This corner piece joins a robot's elbow drive to its forearm. It holds no drive itself, but hose and cables turn through it. 200 a year.

Datum: where elbow axis (z) and forearm axis (x) cross.

- Elbow hub: face at z 90, spigot 118 mm across, 16 long.
- Forearm: face at x 95, spigot 106 mm across, 16 long.
- Each spigot takes two 8 mm dowels along y, 8 mm behind its face, and twelve M5 countersunk screws at 18, 36 and 54° to each side of them.
- A cap with gasket closes the rear at z −95. Its outline joins radius 67 about the axis to radius 36 at x 55. Four M4 screws: x −33.8, y ±48.3 and x 73, y ±21.4.
- A hose union and a fuse inside must be reachable.
- Torque: 660 N m when the brake holds. Splash-proof.

Two crossing barrels with a wide hollow inside call for a casting. At 200 a year a sand mould with one core is affordable, where a die isn't. A356 in the T6 state casts well and is strong enough: in the neck, 120 mm across with a 5 mm wall, 660 N m makes 660,000 / 49,900 = 13 MPa.

The wall is 5 mm, and 7 to 8 mm round the two sockets, where the countersunk heads need depth. Only the three open ends are milled, with the bores behind two of them; the rest stays as cast and painted. The radial holes are drilled in a jig that locates on the seats, so both dowel holes lie in line.

The rear is open over its full outline, so a hand reaches the union. Bosses for the cap's screws are tied into the wall. They are thick spots, so each gets a chill or a riser.

CAD program (CadQuery, mm):

```python
"""Forearm housing."""

import math
import cadquery as cq

PITCH = {2.5: 0.45, 3: 0.5, 4: 0.7, 5: 0.8, 6: 1, 8: 1.25, 10: 1.5, 12: 1.75, 16: 2}
CLEAR = {2.5: 2.9, 3: 3.4, 4: 4.5, 5: 5.5, 6: 6.6, 8: 9, 10: 11, 12: 13.5}
SUNK_HEAD = 2.24  # ISO 10642 head over thread
SUNK_BELOW = 0.3  # a countersunk head lies so far under the surface
ELBOW_OFFSET = 178
CAP_ANGLE = 125
NOSE_ANGLE = 50
CAST_STOCK = 2.5

# The elbow's size of joint. Its z runs along the axis toward the output, its x through the side port.
r = 67  # barrel
wall = 5
nose_r = 36  # the egg's small end, which leads the cables to the port
nose_x = 55
face = 88  # where the next link seats
port = 95
neck_r = 60
port_r = 53
depth = 16  # of the spigots
spigot_r = 59
port_screw = 5
port_angles = (18, 36, 54)  # of the radial screws, to each side of each dowel
dowel = 8  # diameter of the two that carry the torque across the spigot
cap_screw = 4
cap_inset = 8
rim_chamfer = wall / 2

KNEE_BACK, KNEE_FRONT = 95, ELBOW_OFFSET - face  # the forearm's housing, which has no drive
back = KNEE_BACK
front = KNEE_FRONT


def polar(radius, angle, x=0):
    return x + radius * math.cos(math.radians(angle)), radius * math.sin(math.radians(angle))


def turned(profile):
    """A body turned about z from points (r, z)."""
    return cq.Workplane("XZ").polyline(profile).close().revolve(360, (0, 0, 0), (0, 1, 0))


def egg(inset=0, z=0):
    """The outline of a housing's rear half and of its cap."""
    big_r, small_r = r - inset, nose_r - inset
    angle = math.degrees(math.acos((r - nose_r) / nose_x))
    return (
        cq.Workplane("XY", origin=(0, 0, z))
        .moveTo(*polar(big_r, angle))
        .threePointArc((-big_r, 0), polar(big_r, -angle))
        .lineTo(*polar(small_r, -angle, nose_x))
        .threePointArc((nose_x + small_r, 0), polar(small_r, angle, nose_x))
        .close()
    )


def tapped(d, length):
    """Section of a blind tapped hole; the drill goes three pitches deeper."""
    core = round((d - PITCH[d]) * 20) / 20
    drilled = length + 3 * PITCH[d]
    return [(0, -1), (d / 2, -1), (d / 2, length), (core / 2, length), (core / 2, drilled), (0, drilled + 0.3 * core)]


def sunk(screw, length):
    """Section of a countersunk clearance hole."""
    d, sink = CLEAR[screw], round(SUNK_HEAD * screw + 2 * SUNK_BELOW, 2)
    return [(0, -1), (sink / 2, -1), (sink / 2, 0), (d / 2, (sink - d) / 2), (d / 2, length + 1), (0, length + 1 + 0.3 * d)]


def reamed(d, length):
    """Section of a dowel's hole."""
    return [(0, -1), (d / 2, -1), (d / 2, length + 1), (0, length + 1 + 0.3 * d)]


def drill(body, section, places):
    """Cuts a hole of this section at each place, given as (point, direction)."""
    cutter = turned(section).val()
    for at, along in places:
        body = body.cut(cq.Workplane(obj=cutter.moved(cq.Plane(at, normal=along).location)))
    return body


def socket_bores(body, outer_r, inner_r, z, place):
    """The jig locates on the seat and its face, as the spigot's does, and both dowels' holes are reamed in line."""
    def radial(angles):
        centre = place.toWorldCoords((0, 0, z))
        points = [place.toWorldCoords((*polar(outer_r, a), z)) for a in angles]
        return [(p, centre - p) for p in points]

    # The radial screws that hold a spigot keep clear of the housing's nose.
    spokes = [side + s * a for side in (0, 180) for s in (-1, 1) for a in port_angles]
    body = drill(body, sunk(port_screw, outer_r - inner_r), radial(spokes))
    # The dowels are on one axis, so that the spigot's play lets both find their holes.
    return drill(body, reamed(dowel, outer_r - inner_r), radial((0, 180)))


# (point, direction outward) of the cap's screws
cap_screws = [
    screw
    for s in (1, -1)
    for screw in (
        (polar(r - cap_inset, s * CAP_ANGLE), polar(1, s * CAP_ANGLE)),
        (polar(nose_r - cap_inset, s * NOSE_ANGLE, nose_x), polar(1, s * NOSE_ANGLE)),
    )
]

# Barrel, nose and neck as one body
spare = 20
neck_plane = cq.Plane((0, 0, 0), xDir=(0, 0, -1), normal=(1, 0, 0))
barrel = cq.Workplane("XY").cylinder(front + spare, r, centered=(True, True, False))
neck = cq.Workplane(neck_plane).cylinder(port + spare, neck_r, centered=(True, True, False))
housing = egg().extrude(-back).union(barrel).union(neck)
housing = housing.edges().filter(lambda e: e.geomType() in ("BSPLINE", "ELLIPSE")).fillet(wall + 2)
housing = housing.cut(cq.Workplane("XY", origin=(0, 0, front)).circle(r + 1).extrude(2 * spare))
housing = housing.cut(cq.Workplane("YZ", origin=(port, 0, 0)).rect(4 * r, 4 * r).extrude(2 * spare))
housing = housing.faces(">Z").edges().chamfer(rim_chamfer)

# The cored room, with stock on the seats; it runs past the three openings.
past = 1
inside = r - wall
egg_top, mouth = -2, port - depth
room = (
    turned([
        (0, 0), (neck_r - wall, 0), (neck_r - wall, mouth - 7), (port_r - CAST_STOCK, mouth - 2),
        (port_r - CAST_STOCK, port + past), (0, port + past),
    ])
    .rotate((0, 0, 0), (0, 1, 0), 90)
    .union(egg(wall, egg_top).extrude(-(back + past + egg_top)))
    .union(turned([
        (0, egg_top - 5), (inside, egg_top - 5), (inside, front - depth - 10), (spigot_r - CAST_STOCK, front - depth - 2),
        (spigot_r - CAST_STOCK, front + past), (0, front + past),
    ]))
)
for p, out in cap_screws:  # bosses for the cap's screws, tied to the wall
    boss_plane = cq.Plane((*p, -back - past), xDir=(*out, 0), normal=(0, 0, 1))
    room = room.cut(
        cq.Workplane(boss_plane).center(5, 0).slot2D(10 + 3 * cap_screw, 3 * cap_screw).extrude(past + 4.5 * cap_screw)
    )
housing = housing.cut(room)

# The machined bores
floor = front - depth - 10
housing = housing.cut(turned([(0, floor), (spigot_r, floor), (spigot_r, front - 0.5), (spigot_r + 1.5, front + 1), (0, front + 1)]))
seat = turned([(0, -depth - 0.5), (port_r, -depth - 0.5), (port_r, -0.5), (port_r + 1.5, 1), (0, 1)])
housing = housing.cut(seat.rotate((0, 0, 0), (0, 1, 0), 90).translate((port, 0, 0)))

# The tapped holes for the cap and the radial holes
housing = drill(housing, tapped(cap_screw, 2.5 * cap_screw), [((*p, -back), (0, 0, 1)) for p, _ in cap_screws])
port_frame = cq.Plane((port, 0, 0), xDir=(0, 1, 0), normal=(1, 0, 0))
housing = socket_bores(housing, neck_r, port_r, -depth / 2, port_frame)
barrel_frame = cq.Plane((0, 0, 0), xDir=(0, 1, 0), normal=(0, 0, 1))
housing = socket_bores(housing, r, spigot_r, front - depth / 2, barrel_frame)

result = housing
```
